Five air lines plug into our table unit together. Design the piece that seals them and also holds the plug in; there is no latch.

Datum: the centre of the pocket floor, depth measured inward. The pocket is a round-ended slot, 38.4 x 7.4 mm at its open end, about 0.2 mm smaller at the floor, and 9 mm deep. A flat lid closes it, with an air hole of about 1.7 mm behind each line. Two tongues on the lid reach 0.6 mm into the pocket, 2.65 mm above and below the centre line.

Five nozzles enter through the floor in a row at 8 mm pitch. Each has a 3.3 mm stem and a 3.6 mm head, which ends up 4.9 to 7.9 mm deep. Air runs from −60 to +120 kPa, and a switch pushes the plug out with about 1 N. The plug must still pull out by hand. 30,000 a year.

Air at 120 kPa on five 3.6 mm heads pushes with 0.12 × 5 × 10.2 = 6.1 N, and the switch makes it 7 N. Friction has to beat that, so one silicone block grips all five heads.

The block is a 38 x 7 mm slot shape. Each bore is 3 mm, so a 3.6 mm head displaces the 2 mm wall above and below it by 0.3 mm, or 15%, less the block's play of under 0.2 mm in the pocket. I estimate about 15 N of hold, to be tested. The mouth tapers from 3.9 to 3 mm over the first 4 mm: it guides the nozzle in, and the head stops beyond it, in the parallel bore.

At the back, the block ends at 8.2 mm to clear the lid's tongues. Round each bore a 5.2 mm lip carries on to 9.6 mm. The pocket is 9 mm deep, so the lid presses each lip by 0.6 mm and seals the lines from each other.

It is pressed in a shut mould over five pins.

CAD program (CadQuery, mm):

```python
"""Socket seal. Five sleeves, stretched from 3 to 3.6 mm by the nozzles' heads, hold the plug with about 15 N against 7 N of air and plunger; the lid presses their lips"""

import cadquery as cq

NOZZLE_PITCH = 8
SOCKET = (48.8, 10.6, 12)
SOCKET_FACE = 1.6
SEAL = (38, 7)
SEAL_LIP = 5.2
SEAL_BORE = 3
SEAL_MOUTH = (3.9, 4)


def row(pitch):
    return [pitch * k for k in range(-2, 3)]


long = SOCKET[1] - SOCKET_FACE
nozzles = [(x, 0) for x in row(NOZZLE_PITCH)]
seal = (
    cq.Workplane("XZ")
    .slot2D(*SEAL)
    .extrude(0.8 - long)
    .union(cq.Workplane("XZ").pushPoints(nozzles).circle(SEAL_LIP / 2).extrude(-(long + 0.6)))
    .cut(cq.Workplane("XZ").pushPoints(nozzles).circle(SEAL_BORE / 2).extrude(-(long + 1)))
)
for x in row(NOZZLE_PITCH):
    seal = seal.cut(
        cq.Solid.makeCone(
            SEAL_MOUTH[0] / 2, SEAL_BORE / 2, SEAL_MOUTH[1], cq.Vector(x, 0, 0), cq.Vector(0, 1, 0)
        )
    )

result = seal
```
